Above the 13.56 MHz coil of a plasma cleaner the outer cover is painted and cannot be relied on to carry RF current, so a separate lid must close the coil's bay and come off with hand tools when the glass chamber is changed. Its seats are level aluminium flanges at left and right and a ledge at front and rear; from the bay's centre, their captive M4 nuts lie at x ±111.65, y ±33 and ±99, and at x ±40, y ±99. A sensor's head, 10 across and 1.5 high, stands on the right flange at x 111.65, 67 in front of centre, and must see a magnet in the cover; the flanges' outer faces are 245.3 apart, the room is 218 from front to rear and 6.8 high, and 300 lids are needed a year.

This is a flat sheet of 5052 aluminium, 1 thick and laser-cut. With no folds it lifts straight off once its screws are out. It is left bare, since it works only by metal touching metal on all four sides.

At 244 x 216 it has 1 mm free at front and rear and ends 0.65 inside the flanges' outer faces. Its twelve screw holes are 5 wide over M4 screws. The nuts sit on four separate pieces, and 0.5 of play all round takes up their scatter.

The screws stand 66 to 80 apart. That is under 1/270 of the wavelength, 3e8 / 13.56e6 = 22 m, so the gaps between them leak little at this frequency.

A 12 mm hole clears the sensor's head by 1 all round. The head is 1.5 high and so stands 0.5 above the lid, with no metal between it and the cover's magnet.

The model, in OpenSCAD:

```openscad
// Screen lid.

$fn = 96;

WIDTH = 400;
DEPTH = 300;
VISOR_TOP = 26;
COVER_T = 1.2;  // cover
SHEET = 1.5;    // chassis
PLATE = 2;      // front panel
COVER_PLAY = 0.5;
WALL_W = WIDTH - 2 * (COVER_T + COVER_PLAY);
REAR_RECESS = 18;  // the cover's overhang guards the pump flange and the sockets
REAR_Y = DEPTH - VISOR_TOP - REAR_RECESS;  // the rear panel's outside
MID_Y = (PLATE + REAR_Y) / 2;
STUD_HOLE = 5;
MAGNET_D = 12;
SHIELD_X = 47;
SHIELD_OUT = SHIELD_X + SHEET;
SHIELD_STUD_X = SHIELD_OUT - 11;
STRIP_CORNER = 2;
COVER_SENSOR_AT = [SHIELD_STUD_X, 62];  // in the shield's upper flange, under the cover's magnet
SCREEN_T = 1;
SCREEN_X = SHEET - WALL_W / 2;  // its wall lies inside the left flanges
LEDGE_X = (SCREEN_X + SHIELD_OUT) / 2;
LEDGE_PITCH = 80;
LID_SIZE = [244, 216];
LID_SCREW_IN = 11;
LID_PITCH = 66;
LEDGE_XS = [for (side = [-1, 1]) LEDGE_X + side * LEDGE_PITCH / 2];
LID_YS = [for (k = [0:3]) MID_Y + (k - 1.5) * LID_PITCH];
LID_SCREWS = concat(
    [for (x = [SHIELD_STUD_X, SCREEN_X + LID_SCREW_IN], y = LID_YS) [x, y]],
    [for (y = [LID_YS[0], LID_YS[3]], x = LEDGE_XS) [x, y]]
);

// Holes through the sheet that lies at each place.
module pierce(places, d) {
    for (p = places)
        translate(p)
            cylinder(h = 2 * PLATE, d = d, center = true);
}

module lid() {
    difference() {
        linear_extrude(SCREEN_T)
            offset(r = STRIP_CORNER)
                square(LID_SIZE - 2 * [STRIP_CORNER, STRIP_CORNER], center = true);
        translate([-LEDGE_X, -MID_Y, 0]) {
            pierce(LID_SCREWS, STUD_HOLE);
            pierce([COVER_SENSOR_AT], MAGNET_D);
        }
    }
}

lid();
```
